- Holds one inductive block switch over a beam. The switch slows a travelling carriage near the ends of its run.
- Datum: the back of the carriage's steel plate (19 mm thick), and the top of the cams that pass below.
- Switch: 50 mm along the travel, 20 mm wide, 30 mm high, 55 g. Its two M4 screws come from below, 18 mm apart: one is 15 mm from the switch's middle toward its lead, the other 3 mm to the far side.
- The switch's middle is 159 mm behind the plate, looking down, 3 mm above the cams. It can sense up to 10 mm.
- The plate continues upward from the cams' level, with free space behind it.
- Accelerations up to 5 m/s², wood dust.
- Yearly need: 60.

The switch hangs 159 mm out and must keep a 3 mm gap, so the bracket has to be stiff rather than strong. A strip of 4 mm S235, 60 mm wide with one fold, bends only about 0.01 mm under the switch's weight.

The long leg reaches 179 mm from the plate, 10 mm past the switch. The short leg hangs down 36 mm against the plate, still above the cams. Two M6 screws, 30 mm apart, hold it.

The switch fits under the long leg. Its M4 threads are cut straight into the 4 mm sheet, which gives more than five turns. That saves loose nuts above the beam, where a dropped one could reach the guides. The threads are masked for powder coating.

CAD program (build123d, mm):

```python
"""Switch bracket. Holds the slow-down switch over the beam. Upside down: its top is z = 0, and the carriage plate's back y = 0."""

from build123d import *

BEAM_D = 250
BEAM_FACE = -BEAM_D / 2
BLOCK_30 = (90, 97, 42, 10, 72, 52)
SEAT_T = 12
X_SEAT_Y = BEAM_FACE - SEAT_T
SWITCH = (50, 20, 8)
SWITCH_HOLES = (-15, 3)
SLOW_AT = (140, -20)
SLOW_BRACKET, SLOW_BRACKET_SCREWS = (60, 36, 4), [(-15, 24), (15, 24)]
PLATE_BACK = X_SEAT_Y - BLOCK_30[2]
CLEAR = {4: 4.5, 5: 5.5, 6: 6.6, 8: 9, 10: 11, 12: 13.5, 16: 17.5}
UP = (0, 0, 1)
FORE = (0, -1, 0)
AFT = (0, 1, 0)
LEFT = (-1, 0, 0)
RIGHT = (1, 0, 0)
UNDER_TOP = (Align.CENTER, Align.CENTER, Align.MAX)


def on(point, z=UP, x=None):
    """A place at the point, with its z axis that way."""
    return Location(Plane(point, x_dir=x or (AFT if abs(z[0]) > 0.9 else RIGHT), z_dir=z))


def front(x, y, z):
    """A place whose z axis points to the machine's front, and whose y axis points up."""
    return on((x, y, z), FORE)


def block(x, y, z, mode=Mode.ADD):
    """A box between two values on each axis."""
    with Locations((sum(x) / 2, sum(y) / 2, sum(z) / 2)):
        Box(abs(x[1] - x[0]), abs(y[1] - y[0]), abs(z[1] - z[0]), mode=mode)


def holes(place, points, d, depth):
    """Holes down from the XY plane of a place."""
    with Locations(*[place * Pos(*p) for p in points]):
        Cylinder(d / 2, depth, align=UNDER_TOP, mode=Mode.SUBTRACT)


def prism(points, z0, z1, place=Location(), mode=Mode.ADD):
    plane = Plane(place * Pos(0, 0, z0))
    with BuildSketch(plane) as section:
        Polygon(*points, align=None)
    extrude(section.sketch, amount=z1 - z0, dir=plane.z_dir, mode=mode)


def flange(a, b, t, r, height=None, outline=None):
    """Folds a sheet (z = 0 to t) up at its edge a to b, the sheet lying to the left. The outline is (along the edge, height)."""
    along = Vector(b[0] - a[0], b[1] - a[1])
    length, along = along.length, along.normalized()
    with BuildSketch(Plane((*b, r + t), x_dir=along.cross(Vector(UP)), z_dir=-along)) as bend:
        Circle(r + t)
        Circle(r, mode=Mode.SUBTRACT)
        Rectangle(r + t, r + t, align=(Align.MIN, Align.MAX), mode=Mode.INTERSECT)
    extrude(bend.sketch, amount=length)
    wall = Location(Plane(a, x_dir=along, z_dir=along.cross(Vector(UP))))
    prism([(0, r + t), (length, r + t), *(outline or [(length, height), (0, height)])], r, r + t, wall)


SWITCH_SCREWS = [(x, 0) for x in SWITCH_HOLES]

(w, drop, t), reach = SLOW_BRACKET, SLOW_AT[1] - PLATE_BACK
with BuildPart() as part:
    block((-w / 2, w / 2), (2 * t, reach + SWITCH[1]), (0, t))
    flange((-w / 2, 2 * t), (w / 2, 2 * t), t, t, drop)
    holes(front(0, 0, 0), SLOW_BRACKET_SCREWS, CLEAR[6], t)
    holes(on((0, reach, t), UP, LEFT), SWITCH_SCREWS, 4, t)

result = part.part
```
